Fans in a chiller's roof draw air inward through a finned condenser slab on each side. This part closes the gap above a slab and ties its head to the cabinet. Distances run inward from the posts' inner face, heights from the fins' top, lengths from the slab's middle.

- Fins: from 10 to 42 mm in, 891 mm long.
- Sheets at the slab's ends rise 6.5 mm above the fins. A foam strip of that height will lie on the fins between them. Each has a screw hole 26 mm in, at ±457.5 mm.
- Posts: 5.5 mm holes 14 mm below the fins' top, at ±19 and ±463 mm.
- The roof's flange comes down to 9 mm above the fins.
- Fan cables run along the inner side, on stick-on mounts 12.5 mm wide.
- Air up to 35 °C before the fins, warmer behind them.
- 1,200 a year, two per chiller.

Air takes the easy way. Left open, the 9 mm between the fins and the roof's flange would let it reach the fans without cooling anything. A folded channel, 940 mm long and 46 mm wide, shuts that way together with the foam strip under it. Its top lies 8 mm above the fins, 1 mm under the flange.

The outer lip is 32 mm deep and lies against the posts. It carries four press-in M5 nuts, 22 mm below the top, and leaves almost 6 mm of sheet beneath them. It also hides the fins' upper 24 mm from the front, which I accept: air still gets in behind it, through a gap of 8.5 mm.

The inner lip is 16 mm deep, just enough for the 12.5 mm cable mounts below the bend. It hangs 8 mm past the fins' top and 2.5 mm clear of them.

Two 4.5 mm holes take the screws into the end sheets. The hole pattern is symmetrical, so the same part, turned round, fits the other side. It is cut and folded from 1.5 mm galvanised sheet and needs no paint.

The part in build123d (millimetres):

```python
"""Coil cover: x = 0 lies on the posts' inner face, with the fins toward -x, and z = 0 on the cover's top, 8 mm above the fins."""

from build123d import *

EX = Vector(1, 0, 0)
EZ = Vector(0, 0, 1)
UP = (Align.CENTER, Align.CENTER, Align.MIN)
CUT = Mode.SUBTRACT
BOTH = (1, -1)
CLEAR = {3: 3.4, 4: 4.5, 5: 5.5, 6: 6.6, 8: 9}
CLINCH = {4: (5.4, 7.9, 2), 5: (6.4, 8.7, 2), 6: (8.7, 11, 4)}  # shank, body, height
HALF_W = 275
FRAME_T = 2
REBATE = 17  # the posts' flanges lie this far behind the skin
SEAT = REBATE + FRAME_T  # and those of base and roof behind them
POST_SCREW_Y = 463
CENTRE_SCREW_Y = 19
COVER_SCREW_Z = 1230
SIDE_SCREW_Y = (-POST_SCREW_Y, -CENTRE_SCREW_Y, CENTRE_SCREW_Y, POST_SCREW_Y)
DECK_T = 1.5
INNER_X = HALF_W - SEAT  # deck and coil covers lie against the posts' flanges
COVER_Z, COVER_LIP, COVER_HALF_L = 1252, 32, 470
FIN_PITCH = 1.8
FINS, STACKS = 165, 3  # fins in a stack, and stacks along a slab
FIN_W = 32
PACK_X = 214
PACK_L = STACKS * FINS * FIN_PITCH
TUBE_X = PACK_X + FIN_W / 2
END_SHEET_SCREW = 12


def at(point, z=EZ, x=None):
    """A place with its z axis along z and, where it matters, its x axis along x."""
    return Plane(point, x_dir=x, z_dir=z).location


def drill(points, way, d, depth):
    with Locations(*[at(point, way) for point in points]):
        Cylinder(d / 2, depth, align=UP, mode=CUT)


def folded(plane, corners, t, radii={}):
    """The section of a folded sheet: the metal lies left of the corners, and bends have an inside radius of t unless radii says otherwise."""
    face = [Vector(*corner) for corner in corners]
    ways = [(b - a).normalized() for a, b in zip(face, face[1:])]
    lefts = [EZ.cross(way) for way in (ways[0], *ways, ways[-1])]
    back = [p + (a + b) * (t / (1 + a.dot(b))) for p, a, b in zip(face, lefts, lefts[1:])]
    with BuildSketch(plane) as section:
        Polygon(*face, *reversed(back), align=None)
        for k in range(1, len(face) - 1):
            inside, outside = (back[k], face[k]) if ways[k - 1].cross(ways[k]).Z > 0 else (face[k], back[k])
            fillet(section.vertices().sort_by_distance(inside)[0], radii.get(k, t))
            fillet(section.vertices().sort_by_distance(outside)[0], radii.get(k, t) + t)
    return section.sketch


inner = PACK_X - 4 - INNER_X
with BuildPart() as cover:
    extrude(folded(Plane.XZ, [(0, -COVER_LIP), (0, 0), (inner, 0), (inner, -16)], DECK_T), COVER_HALF_L, both=True)
    drill([(0, y, COVER_SCREW_Z - COVER_Z) for y in SIDE_SCREW_Y], -EX, CLINCH[5][0], DECK_T)
    drill([(TUBE_X - INNER_X, side * (PACK_L / 2 + END_SHEET_SCREW), 0) for side in BOTH], -EZ, CLEAR[4], DECK_T)

result = cover.part
```
